- Lid of a moving hood on a patient lift. It keeps hands and liquids out of the column.
- Datum: the axis of an upright post, 36 mm across, that passes through. The post stands on a load cell, so nothing may touch it.
- Hood wall: 0.8 mm stainless, outside 130 mm wide, from 25.4 mm ahead of the axis to 124.6 mm behind; corner radii 30 mm in front and 12 mm behind.
- Bracket underneath: four M4 threads, 74.6 and 107.6 mm behind the axis, 14 mm to each side.
- Two cable sockets rise from that bracket 91.1 mm behind the axis, 14 mm to each side; their hexagons are 11 mm across flats. The hood must lift off without unplugging them from below.
- Yoke screwed to the post: 300 mm wide, from 14 mm ahead of the axis forward; its underside is 5 mm above the bracket's top.
- Someone may lean a hand on it. Wiped daily; 20 a year.

Any touch on the post would steal load from the cell, so the hole round it is 40 mm, 2 mm clear on every side. That still leaves a rim of 5.4 mm at the front.

The plate is flat 304, laser-cut to the hood's outside and welded to its wall, so the same metal takes the daily wiping uncoated. At 1.5 mm it is nearly twice the wall's thickness, which gives a leaning hand something stiffer to press on.

The two socket holes are 15 mm. An 11 mm hexagon measures 12.7 mm over its corners, so once the yoke is off the post and the plugs on top are pulled, the hood lifts straight off over the sockets and their leads stay connected underneath. Four 5 mm holes pass the M4 screws with enough play to centre the big hole round the post before tightening.

Plain holes alone wouldn't keep liquids out: the 2 mm gap round the post opens straight above the load cell, and the socket holes leave over 1 mm round the hexagons. So a lip stands round the big hole, a ring of the same 1.5 mm sheet, 40 mm inside and 46 mm outside; its top stays 2 mm below the yoke. It is bonded all round after the plate is welded to the wall, because that weld passes 2.4 mm from it at the front and would burn the glue. A 1 mm rubber ring, 48 mm across, stretched on the post close under the yoke sheds drips outside the lip and stays 1 mm clear of it; it comes off after the yoke. A 2 mm rubber washer, 20 mm across, pushed over each hexagon closes the socket holes. Ring and washers go on once the hood is screwed down, before the yoke and the plugs.

CAD program (CadQuery, mm):

```python
"""Hood top. The post's axis is at x = POST_X, y = 0; +x is rearward, and z = 0 is the plate's underside."""

import cadquery as cq

SIDES = (-1, 1)  # left, right
COVER_FRONT = -525
COVER_REAR = -369
COVER_HALF = 68
COVER_R = 33
COVER_REAR_R = 15
HOOD_GAP = 3
HOOD_TOP_T = 1.5
LIP_D, LIP_H = 46, 1.5  # a ring of the same sheet, bonded on round the post's hole
POST_X = -496.6
HOOD_SCREWS = [(x, y) for x in (-422, -389) for y in (-14, 14)]
LEAD_SOCKETS = [(-405.5, s * 14) for s in SIDES]
POST_D = 36


def make_hood_top():
    front, rear, half = COVER_FRONT + HOOD_GAP, COVER_REAR - HOOD_GAP, COVER_HALF - HOOD_GAP
    return (
        cq.Workplane("XY")
        .moveTo((front + rear) / 2, 0)
        .rect(rear - front, 2 * half)
        .extrude(HOOD_TOP_T)
        .edges("|Z and <X")
        .fillet(COVER_R - HOOD_GAP)
        .edges("|Z and >X")
        .fillet(COVER_REAR_R - HOOD_GAP)
        # keeps liquids on the plate out of the hole
        .pushPoints([(POST_X, 0)])
        .circle(LIP_D / 2)
        .extrude(HOOD_TOP_T + LIP_H)
        # clear of the post, so that the cell weighs all
        .pushPoints([(POST_X, 0)])
        .circle((POST_D + 4) / 2)
        .cutBlind(HOOD_TOP_T + LIP_H)
        .pushPoints(HOOD_SCREWS)
        .circle(5 / 2)
        .cutBlind(HOOD_TOP_T)
        # the hood lifts off over the sockets; rubber washers close the gaps
        .pushPoints(LEAD_SOCKETS)
        .circle(15 / 2)
        .cutBlind(HOOD_TOP_T)
    )


result = make_hood_top()
```
